Eight countersunk M2.5 screws hold a robot's tool flange to its wrist. This part covers them against coolant and dust, and must come off for service without tools.
1. It sits on a cylinder 63.6 mm across. Measured from the shoulder at one end, the screws are at 8.1 mm, in countersinks 5.9 mm across, and the seat ends at 11.2 mm with a 0.2 mm chamfer.
2. At 11.5 mm the wrist body begins, which turns past and must not be touched.
3. It goes on over a body 66 mm across.
4. Outside diameter when fitted: 69 mm at most.
5. Oil and coolant splash; the joint as a whole is to reach IP65. An O-ring further in than the screws seals it.
6. 500 a year.

A closed ring has no clasp or split to leak, so it has to stretch. NBR stands oil and coolant, and compression moulding needs only a simple tool for this plain section.

The bore is 62.2 mm on a 63.6 mm seat. That 2 % stretch keeps it tight on the seat. To pass the 66 mm body it stretches 6 %, which a thumb can do.

The wall is 1.9 mm as moulded. Stretched on, the band is about 67.3 mm across, inside the limit and slightly proud of the body, which gives fingers an edge to roll it off by.

It is 11.2 mm wide, the full length of the seat. One edge rests against the shoulder, and the other stays 0.3 mm from the turning wrist.

On the wrist's side the band alone does not seal the screw heads. Their countersinks reach 8.1 + 2.95 = 11.05 mm from the shoulder, and the seat's chamfer begins at 11.0 mm, so no land is left there and coolant could creep in under the band. The eight countersinks are therefore filled flush with silicone grease, over the screw heads, before the band goes on. It keeps the coolant out and doesn't harm NBR. The seat around them is wiped clean, so that the band still grips, and the grease is made good each time the band has been off. The joint's IP65 does not hang on this, as its O-ring lies behind the screws.

The model, in build123d:

```python
"""Flange band. z = 0 is its edge at the shoulder, and +Z runs to the wrist."""

import math
from dataclasses import dataclass
from build123d import *

TAP_ROOM = 1  # thread beyond a screw's tip
BAND_WALL, BAND_TIGHT = 1.2, 1.4  # a band's bore is that much under its seat
RUNNING_GAP = 0.3
SEAT_BACK = 1
SEAT_WIDTH = 7
SCREW_SINK = 0.15
REAR_WALL = 3
GEAR_INSET = 2
SPLINE_WIDTH = 6
PLATE = 3.5
WEB = 8
SHAFT_INSET = 13.5  # from the gear's output face to the shaft's nose
SLEEVE_LENGTH = 4
AIR_GAP = 0.5
ENCODER_PLATE = 3.42
DRIVE_PLATE = 1.9
LOWER_PILLAR = 24
UPPER_PILLAR = 13
SPACER = 3
BOARD = 1.6
ENCODER_PLATE_Z = LOWER_PILLAR
DRIVE_PLATE_Z = ENCODER_PLATE_Z + ENCODER_PLATE + UPPER_PILLAR
BOARD_Z = DRIVE_PLATE_Z + DRIVE_PLATE + SPACER


@dataclass(frozen=True)
class Size:
    """A size of the robot's joints. The band takes only the diameter d from it."""

    name: str
    d: float
    front: float  # to the output end
    rear: float  # to the cap's end
    seam: float  # to the cap's edge, on the axis
    port: float  # to the port's band
    band: float
    blend: float
    cap_edge: float
    post_r: float
    post: float
    spigot: float
    screw: float
    radial_screws: int
    radial_length: float
    gear_d: float
    gear_length: float
    pitch_d: float
    spline_d: float
    race_d: float
    fixed_circle: float
    fixed_screws: int
    fixed_length: float
    output_circle: float
    output_screws: int
    ratio: int
    stator_d: float
    stack: float
    winding: float
    rotor_d: float
    brake_d: float
    brake_torque: float
    lead_r: float
    rated: float
    peak: float
    watts: int
    grams: tuple  # gear, stator, rotor, brake

    r = property(lambda s: s.d / 2)
    gear_z = property(lambda s: GEAR_INSET - s.front)
    gear_back = property(lambda s: s.gear_z + s.gear_length)
    ring_z = property(lambda s: s.gear_z + SPLINE_WIDTH + AIR_GAP)
    shoulder_z = property(lambda s: s.gear_back + PLATE)
    stack_z = property(lambda s: s.shoulder_z + 1 + s.winding)
    web_z = property(lambda s: s.stack_z + s.stack + s.winding + 1)
    sleeve_z = property(lambda s: s.web_z - AIR_GAP - SLEEVE_LENGTH)
    deck_z = property(lambda s: s.web_z + WEB)
    nose_z = property(lambda s: s.gear_z + SHAFT_INSET)
    face_z = property(lambda s: -s.front - s.band - SEAT_BACK)
    board_top = property(lambda s: s.deck_z + BOARD_Z + BOARD)
    board_r = property(lambda s: s.post_r + 4)
    plate_r = property(lambda s: s.lead_r - 3.5)
    sleeve_r = property(lambda s: max(s.stator_d / 2 + 3, s.post_r + 2.5))
    harness_x = property(lambda s: min(s.sleeve_r + 1.7, s.r - REAR_WALL - 3.5))
    brake_circle = property(lambda s: s.brake_d - 6)
    fixed_thread = property(lambda s: s.ring_z + s.fixed_length - s.shoulder_z + TAP_ROOM)
    collar_r = property(lambda s: s.r - BAND_WALL)
    radial_z = property(lambda s: s.band / 2 + 0.1)
    dowel_y = property(lambda s: (s.spigot - SEAT_WIDTH) / 2)
    radial_angles = property(lambda s: spread(s.radial_screws, 90 - 90 / s.radial_screws))
    output_angles = property(lambda s: spread(s.output_screws, 90 + 90 / s.radial_screws))
    fixed_angles = property(lambda s: spread(s.fixed_screws, 180 / s.fixed_screws))
    radial_thread = property(lambda s: s.radial_length + SCREW_SINK - (s.collar_r - s.spigot / 2) + TAP_ROOM)


SMALL = Size(
    "14S", d=66, front=44.5, rear=69.5, seam=31.5, port=38.5, band=7, blend=5, cap_edge=6.5, post_r=24.5, post=8,
    spigot=56, screw=2.5, radial_screws=8, radial_length=8,
    gear_d=60, gear_length=23.5, pitch_d=35.5, spline_d=48, race_d=44, fixed_circle=54.5, fixed_screws=6, fixed_length=25, output_circle=42, output_screws=8, ratio=81,
    stator_d=48, stack=10, winding=3.5, rotor_d=29, brake_d=39, brake_torque=0.32, lead_r=22.5, rated=8, peak=23, watts=80, grams=(290, 85, 28, 80))
TOOL_BAND = 11.5


def spread(count, first=0):
    return [first + k * 360 / count for k in range(count)]


def tan(angle):
    return math.tan(math.radians(angle))


def contour(corners):
    """Corners (r, z) or (r, z, edge) as points (r, z, radius of the arc that ends there). A positive edge is a chamfer, a negative one a radius."""
    points = []
    for k, (r, z, *edge) in enumerate(corners):
        if not edge:
            points.append((r, z, 0))
            continue
        here = Vector(r, z)
        back, ahead = ((Vector(*corners[i % len(corners)][:2]) - here).normalized() for i in (k - 1, k + 1))
        leg = edge[0] if edge[0] > 0 else -edge[0] / tan(back.get_angle(ahead) / 2)
        a, b = here + back * leg, here + ahead * leg
        points += [(a.X, a.Y, 0), (b.X, b.Y, 0 if edge[0] > 0 else math.copysign(edge[0], back.cross(ahead).Z))]
    return points


def section(*runs):
    """The half section of a round piece, from runs of corners."""
    points = contour([corner for run in runs for corner in run])
    with BuildSketch(Plane.XZ) as sketch:
        with BuildLine():
            for a, b in zip(points, points[1:] + points[:1]):
                if b[2]:
                    RadiusArc(a[:2], b[:2], b[2])
                elif math.dist(a[:2], b[:2]) > 1e-6:
                    Line(a[:2], b[:2])
        make_face()
    return sketch.sketch


def band_section(s, width):
    bore, end = s.collar_r - BAND_TIGHT / 2, width - RUNNING_GAP
    return [(bore, 0), (s.r, 0), (s.r, end), (bore, end)]


s = SMALL
width = TOOL_BAND

# Fitted over countersinks filled flush with silicone grease, as they run into the seat's chamfer
with BuildPart() as band:
    revolve(section(band_section(s, width)), Axis.Z)

result = band.part
```
